- Roof and mounting flanges of a sail winch servo. Datum: middle of the case's underside, z up, mm.
- Tray top at z 33.5, opening 43 x 20.5. Screws on 49 x 10 through rubbers: 4.4 holes with 2.5 slots open outward, flange 2.5 thick.
- Case below: seam at z 29.8, lip 39.0 x 18.5 up to z 30.6. Four 2 mm tapping screws rise at (±17.8, ±7.55) to z 37.6.
- Output at x 9.75: bearing 10 across, z 40.4 to 42.9, inner ring 7.2 across and turning; shaft 6. The drum starts at z 44.2.
- Gear pins of 1.5: x −1.35 up to z 41.6, x −10.35 up to z 41.3. Their gears need stops at z 38.6 and 39.6.
- Output wheel: diameter 17.2, up to z 35.2. Wheel on the first pin: diameter 14.7, up to z 39.2, with a pocket 10 across and 1 deep round its stop.
- A label, 9.7 x 15.1, goes on the roof at x −9.05.
- The bearing presses sideways with up to 110 N, the first pin with 80 N. Damp, salty air.
- 20,000 a year.

The bearing's 110 N has to reach the tray, so bearing seat and flanges are one piece. It is moulded in PBT-GF30, which stays stiff in damp air, and parted at the flanges' underside with 0.5 degree of draft both ways.

The seat is 10.05 mm wide, so the bearing slides in, and has 0.2 mm of end float. A relief of 8.8 mm keeps the roof off the turning ring. The boss wall is only 0.9 mm thick, and eight outside ribs brace it. The shaft hole is 6.3 mm. The boss is flat on top and ends at z 43.8, 0.4 mm below the drum. A raised cap round the hole, up to z 44.2, would leave the drum no gap, and it could rub. The flat top still leaves 0.5 mm of plastic over the relief.

Two bosses hang from the roof to z 38.6 and 39.6. They stop the gears and hold the pins in 1.55 mm sockets. A pip on the roof restores thickness over the first pin.

Walls are 1.1 mm, which leaves about 0.3 beside the output wheel, and the roof is 1.2. The 1.6 mm screw pilots are cored on up to the roof to prevent sink marks. Each flange has three ribs, 1.5 mm high. A raised frame surrounds the label.

The model, in build123d:

```python
"""Top cover."""

import math
from build123d import *

CASE_L, CASE_W, CASE_H = 40.5, 20, 42
CORNER_R = 1.5
TOP_WALL = 1.1
ROOF_T = 1.2
DRAFT = 0.5
INSIDE_R = 0.3  # where walls meet floors
UPPER_SEAM = 29.8
SEAM_GAP = 0.1
SKIRT = 0.7
LIP_H = 0.8
SCREW_X, SCREW_Y = 17.8, 7.55
SCREW_PILOT = 1.6
SCREW_BOSS_R, PILOT_TOP = 2, 38.2
LEAD_IN = 0.3  # chamfer at seats and bores
CORNERS = [(sx * SCREW_X, sy * SCREW_Y) for sx in (-1, 1) for sy in (-1, 1)]
FLANGE_L, FLANGE_W, FLANGE_T, FLANGE_Z, FLANGE_R = 54.4, 19.2, 2.5, 33.5, 0.8
MOUNT_X, MOUNT_Y, MOUNT_D, MOUNT_SLOT = 49, 10, 4.4, 2.5
FLANGE_RIB_T, FLANGE_RIB_H, FLANGE_RIB_RAMP, FLANGE_RIB_BLEND = 1.1, 1.5, 2.2, 3
ROOF_CHAMFER_W, ROOF_CHAMFER_H = 1.1, 1.3
EDGE_R, BOSS_EDGE_R = 0.25, 0.4  # soft edges of the roof's details and of the mounting holes
CEILING_Z = CASE_H - ROOF_T
DISC_D, DISC_H = 16.8, 0.4
BOSS_D, BOSS_TOP = 11.9, 43.8  # the drum turns 0.4 above it
BOSS_RIBS, BOSS_RIB_T, BOSS_RIB_R, BOSS_RIB_TOP = 8, 0.9, 7.9, 43.5
MARK_L, MARK_W, MARK_H, MARK_R = 5.5, 0.8, 0.7, 7.6  # index bar on the disc
PIP_D, PIP_H = 2.5, 0.6
FRAME_X, FRAME_L, FRAME_W, FRAME_H, FRAME_T, FRAME_R = -9.05, 11.6, 17, 0.5, 0.7, 0.8
PANEL_Z = CASE_H + 0.1
SHAFT_HOLE_D = 6.3
MOTOR_MESH = (0.3, 10, 50, 0.4, 20, 0.06)  # module, teeth of pinion and wheel, profile shift, pressure angle, backlash
OUTPUT_MESH = (0.6, 10, 27, 0.2, 25, 0.08)


def centres(mesh):
    return mesh[0] * (mesh[1] + mesh[2]) / 2


OUTPUT_X = 9.75
MIDDLE_X = OUTPUT_X - centres(OUTPUT_MESH)
MOTOR_X = MIDDLE_X - centres(MOTOR_MESH)
DECK_Z = 25.1
END_PLAY = 0.2  # of each gear along its axis
GEAR_GAP = 2 * END_PLAY  # between wheels that pass over each other
THRUST_H = 0.2  # running collar of the third gear, and as much extra length on the second's pinion
FIRST_WHEEL_H, SECOND_WHEEL_H, OUTPUT_WHEEL_H, THIRD_WHEEL_H = 1.2, 2.4, 5.4, 3.6
FIRST_Z = DECK_Z + 0.3
SECOND_Z = FIRST_Z + FIRST_WHEEL_H + GEAR_GAP
THIRD_Z = SECOND_Z + SECOND_WHEEL_H + GEAR_GAP
THIRD_PINION_H = OUTPUT_WHEEL_H + GEAR_GAP
THIRD_H = THIRD_PINION_H + THIRD_WHEEL_H
THIRD_POCKET = 1
THIRD_BORE_L = THIRD_H - THIRD_POCKET + THRUST_H
SECOND_H = THIRD_Z + THIRD_H + THRUST_H - SECOND_Z
MIDDLE_PIN_L = 18
END_PIN_L = 10
PIN_BORE = 1.55
MIDDLE_PIN_Z, END_PIN_Z, PIN_BOSS_D, PIN_ROOM = 23.6, 31.3, 3.7, 0.2
MIDDLE_SEAT_Z, END_SEAT_Z = THIRD_Z + THIRD_BORE_L + END_PLAY, SECOND_Z + SECOND_H + END_PLAY
BEARING_D = 10
BEARING_W = 2.5
RELIEF_D = 8.8
RELIEF_H = 0.2
UPPER_BEARING_Z = 40.4
BEARING_PLAY = 0.05
COVER_SEAT_D = BEARING_D + BEARING_PLAY
BASE = (Align.CENTER, Align.CENTER, Align.MIN)
HANG = (Align.CENTER, Align.CENTER, Align.MAX)


def up(z, x=0):
    return Plane(origin=(x, 0, z))


def down(z, x=0):
    return Plane(origin=(x, 0, z), x_dir=(1, 0, 0), z_dir=(0, 0, -1))


def drafted(sketch, height, angle=DRAFT, end_r=0):
    """A level sketch extruded the way it faces, narrowing by the mould's draft, and rounded by end_r at its far end."""
    prisms = []
    for face in sketch.faces():
        with BuildPart() as prism:
            extrude(face, height)
            draft([f for f in prism.faces() if abs(f.normal_at().Z) < 0.5], Plane(face), angle)
            if end_r:
                fillet(prism.faces().sort_by(Axis(face.center(), face.normal_at()))[-1].edges(), end_r)
        prisms.append(prism.part)
    return prisms


def outline(plane, inset):
    """The case seen from above, drawn in by inset all round."""
    with BuildSketch(plane) as sketch:
        RectangleRounded(CASE_L - 2 * inset, CASE_W - 2 * inset, max(CORNER_R - inset, 0.3))
    return sketch.sketch


def corner_pads(radius):
    """Four pads that run from the screws out past the corners."""
    with BuildSketch() as sketch:
        with Locations([(x + math.copysign(5 - radius, x), y + math.copysign(5 - radius, y)) for x, y in CORNERS]):
            RectangleRounded(10, 10, radius)
    return sketch.sketch


def room(plane, inset, boss_r=SCREW_BOSS_R):
    """The inside of a case part, between its walls and its four screw bosses."""
    with BuildSketch(plane) as sketch:
        Rectangle(CASE_L - 2 * inset, CASE_W - 2 * inset)
        add(corner_pads(boss_r), mode=Mode.SUBTRACT)
        on_wall = [v for v in sketch.vertices() if abs(v.X) > CASE_L / 2 - inset - 0.01 or abs(v.Y) > CASE_W / 2 - inset - 0.01]
        fillet(on_wall, 0.5)
    return sketch.sketch


def rings(part, z, radius):
    """The whole circles of that radius at that height."""
    circles = [e for e in part.edges().filter_by(GeomType.CIRCLE) if e.is_closed]
    return [e for e in circles if abs(e.center().Z - z) < 0.01 and abs(e.radius - radius) < 0.01]


foot, rebate_top, flange_top = UPPER_SEAM + SEAM_GAP, UPPER_SEAM + LIP_H, FLANGE_Z + FLANGE_T
disc_top, seat_top = CASE_H + DISC_H, UPPER_BEARING_Z + BEARING_W + END_PLAY
with BuildPart() as cover:
    # Shell, drafted both ways from the underside of the flanges
    add(drafted(outline(up(FLANGE_Z), 0), CASE_H - FLANGE_Z))
    roof = cover.faces().sort_by(Axis.Z)[-1]
    chamfer(roof.edges(), ROOF_CHAMFER_W, ROOF_CHAMFER_H, reference=roof)
    add(drafted(outline(down(FLANGE_Z), 0), FLANGE_Z - foot))
    # Flanges, each with three ramped ribs and two slotted holes
    with BuildSketch(Plane.XZ) as side_view:
        tip, rib_top = FLANGE_L / 2, flange_top + FLANGE_RIB_H
        Polygon((-tip, FLANGE_Z), (tip, FLANGE_Z), (tip, flange_top), (tip - FLANGE_RIB_RAMP, rib_top),
                (FLANGE_RIB_RAMP - tip, rib_top), (-tip, flange_top), align=None)
        fillet(side_view.vertices().group_by(Axis.Y)[-1], FLANGE_RIB_BLEND)
    ramped = extrude(amount=FLANGE_W, both=True, mode=Mode.PRIVATE)
    with BuildPart(mode=Mode.PRIVATE) as flanges:
        with BuildSketch(up(FLANGE_Z)):
            RectangleRounded(FLANGE_L, FLANGE_W, FLANGE_R)
        extrude(amount=FLANGE_T + FLANGE_RIB_H, taper=DRAFT)
        add(ramped, mode=Mode.INTERSECT)
        with Locations([(0, side * (FLANGE_W - FLANGE_RIB_T) / 4, flange_top) for side in (-1, 1)]):
            Box(FLANGE_L, (FLANGE_W - 3 * FLANGE_RIB_T) / 2, FLANGE_RIB_H, align=BASE, mode=Mode.SUBTRACT)
        with BuildSketch(up(FLANGE_Z)):
            with GridLocations(MOUNT_X, MOUNT_Y, 2, 2):
                Circle(MOUNT_D / 2)
            with GridLocations(FLANGE_L, MOUNT_Y, 2, 2):
                Rectangle(FLANGE_L - MOUNT_X, MOUNT_SLOT)
        extrude(amount=FLANGE_T, mode=Mode.SUBTRACT)
        with Locations((0, 0, flange_top)):
            with GridLocations(MOUNT_X, MOUNT_Y, 2, 2):
                Cone(MOUNT_D / 2 - EDGE_R, MOUNT_D / 2 + EDGE_R, 2 * EDGE_R, align=HANG, mode=Mode.SUBTRACT)
    add(flanges.part)
    # Bearing boss on its disc, with eight ribs and an index bar
    with Locations((OUTPUT_X, 0, CASE_H)):
        Cylinder(DISC_D / 2, DISC_H, align=BASE)
        Cylinder(BOSS_D / 2, BOSS_TOP - CASE_H, align=BASE)
    fillet(rings(cover, BOSS_TOP, BOSS_D / 2), BOSS_EDGE_R)
    fillet(rings(cover, disc_top, DISC_D / 2), EDGE_R)
    with BuildSketch(Plane.XZ):
        Polygon((BEARING_D / 2, disc_top), (BOSS_RIB_R, disc_top), (BOSS_D / 2 - 0.1, BOSS_RIB_TOP), (BEARING_D / 2, BOSS_RIB_TOP), align=None)
    rib = extrude(amount=BOSS_RIB_T / 2, both=True, mode=Mode.PRIVATE)
    with Locations((OUTPUT_X, 0)):
        with PolarLocations(0, BOSS_RIBS, start_angle=180 / BOSS_RIBS):
            add(rib)
    with Locations((OUTPUT_X + MARK_R + MARK_W / 2, 0, CASE_H)):
        Box(MARK_W, MARK_L, MARK_H, align=BASE)
    # Pip over the middle pin, and the label's frame
    with Locations((MIDDLE_X, 0, CASE_H)):
        Cylinder(PIP_D / 2, PIP_H, align=BASE)
    fillet(rings(cover, CASE_H + PIP_H, PIP_D / 2), EDGE_R)
    with BuildSketch(up(CASE_H, FRAME_X)):
        RectangleRounded(FRAME_L, FRAME_W, FRAME_R)
    extrude(amount=FRAME_H)
    fillet(cover.edges(Select.LAST).group_by(Axis.Z)[-1], EDGE_R)
    with BuildSketch(up(PANEL_Z, FRAME_X)):
        RectangleRounded(FRAME_L - 2 * FRAME_T, FRAME_W - 2 * FRAME_T, 0.3)
    extrude(amount=FRAME_H, mode=Mode.SUBTRACT)
    # Rebate and gear room
    extrude(outline(up(foot), SKIRT), rebate_top - foot, mode=Mode.SUBTRACT)
    add(drafted(room(up(rebate_top), TOP_WALL), CEILING_Z - rebate_top, end_r=INSIDE_R), mode=Mode.SUBTRACT)
    # Pin bosses and bearing seat
    for x, seat, pin_top in ((MIDDLE_X, MIDDLE_SEAT_Z, MIDDLE_PIN_Z + MIDDLE_PIN_L), (MOTOR_X, END_SEAT_Z, END_PIN_Z + END_PIN_L)):
        with Locations((x, 0, seat)):
            Cylinder(PIN_BOSS_D / 2, CEILING_Z - seat, align=BASE)
            Cylinder(PIN_BORE / 2, pin_top + PIN_ROOM - seat, align=BASE, mode=Mode.SUBTRACT)
        chamfer(rings(cover, seat, PIN_BORE / 2), LEAD_IN)
    with Locations((OUTPUT_X, 0, UPPER_BEARING_Z)):
        Cylinder(BOSS_D / 2 + 0.3, CEILING_Z - UPPER_BEARING_Z, align=BASE)
        Cylinder(COVER_SEAT_D / 2, seat_top - UPPER_BEARING_Z, align=BASE, mode=Mode.SUBTRACT)
    with Locations((OUTPUT_X, 0, seat_top)):
        Cylinder(RELIEF_D / 2, RELIEF_H, align=BASE, mode=Mode.SUBTRACT)
        Cylinder(SHAFT_HOLE_D / 2, BOSS_TOP - seat_top, align=BASE, mode=Mode.SUBTRACT)
    # Pilot holes of the case screws, cored on to the roof against sink
    with Locations([(x, y, rebate_top) for x, y in CORNERS]):
        Cylinder(SCREW_PILOT / 2, PILOT_TOP - rebate_top, align=BASE, mode=Mode.SUBTRACT)
    with Locations([(x, y, PILOT_TOP) for x, y in CORNERS]):
        Cone(SCREW_PILOT / 2, SCREW_PILOT / 2 - 0.1, CEILING_Z - PILOT_TOP, align=BASE, mode=Mode.SUBTRACT)
    chamfer(rings(cover, UPPER_BEARING_Z, COVER_SEAT_D / 2) + rings(cover, rebate_top, SCREW_PILOT / 2), LEAD_IN)

result = cover.part
```
